The camera of a flying carrier tilts between two hanging legs; this is the leg on the driven side, ten a year. From the tilt axis upward, a gear housing offers a shoulder at 30 mm and a 35.7 mm square spigot up to 104 mm, with M4 threads in two opposite faces at ±13 mm and heights of 62 and 86 mm. A 32 mm motor stands on the spigot, from a flange whose top is at 109.5 mm up to about 208 mm, and has to be enclosed. At the top, 341 mm up, the leg meets a horizontal bridge of 40 mm square tube with 2 mm walls in a right-angled corner. The corner is bevelled by 34 mm and has an inner block with M4 threads 38 and 78 mm from the outer corner. The tilt torque peaks at 10 N m. Rain can get in.

The leg is also the motor's housing, so a tube serves both purposes. The same 40 x 40 x 2 mm section as the bridge gives a flush corner, slides over the 35.7 mm spigot and leaves 2 mm round the motor. Its section modulus is 3.7 cm³, so 10 N m makes only about 3 MPa; fit decides the size, not strength.

I saw it from 6063-T6 to 311 mm, from the shoulder at 30 mm to the bridge's top at 341. The lower end is square. The upper end is mitred at 45° and bevelled by 34 mm to match the bridge.

Four 4.5 mm holes in each of two opposite walls take the housing's screws, and two more in each the corner block's. Screws on both sides keep the joint from rocking.

Water that enters would stand on the motor's flange. A 6 mm hole through both walls at 112 mm, just at the flange's top, lets it out.

CAD program (CadQuery, mm):

```python
"""Drive arm, lying along x with its mitred upper end toward +x; x = 0 is its mid-length, 185.5 mm above the tilt axis."""

import cadquery as cq

TUBE, WALL, TUBE_R = 40, 2, 1
CORNER_CUT, CORNER_SCREWS = 34, (38, 78)
YOKE_TOP = 433
TILT_Z = 92
END_TOP = 30
END_SCREWS = [(x, z) for x in (-13, 13) for z in (62, 86)]
ARM_DRAIN = 6
ARM_DRAIN_Z = 112
CLEAR = {3: 3.4, 4: 4.5, 5: 5.5}
BOTH = (-1, 1)


def mitred_tube(length, ends=BOTH):
    """Square tube along x, its outer face toward +y, with mitred and bevelled ends and their screw holes."""
    tube = (
        cq.Workplane("YZ")
        .rect(TUBE, TUBE)
        .extrude(length / 2, both=True)
        .edges("|X")
        .fillet(TUBE_R)
        .cut(cq.Workplane("XY").box(length, TUBE - 2 * WALL, TUBE - 2 * WALL))
    )
    for s in ends:
        waste = [(0, 0), (CORNER_CUT, 0), (CORNER_CUT / 2, CORNER_CUT / 2), (TUBE, TUBE), (0, TUBE)]
        tube = tube.cut(
            cq.Workplane("XY")
            .polyline([(s * (length / 2 - a), TUBE / 2 - b) for a, b in waste])
            .close()
            .extrude(TUBE, both=True)
        )
        tube = (
            tube.copyWorkplane(cq.Workplane("XY", origin=(0, 0, TUBE / 2)))
            .pushPoints([(s * (length / 2 - a), 0) for a in CORNER_SCREWS])
            .hole(CLEAR[4])
        )
    return tube


YOKE_ARM_L = YOKE_TOP - TILT_Z - END_TOP

arm = (
    mitred_tube(YOKE_ARM_L, (1,))
    .copyWorkplane(cq.Workplane("XY", origin=(0, 0, TUBE / 2)))
    .pushPoints([(z - END_TOP - YOKE_ARM_L / 2, x) for x, z in END_SCREWS])
    .hole(CLEAR[4])
    .pushPoints([(ARM_DRAIN_Z - END_TOP - YOKE_ARM_L / 2, 0)])
    .hole(ARM_DRAIN)  # lets water off the motor's flange
)

result = arm
```
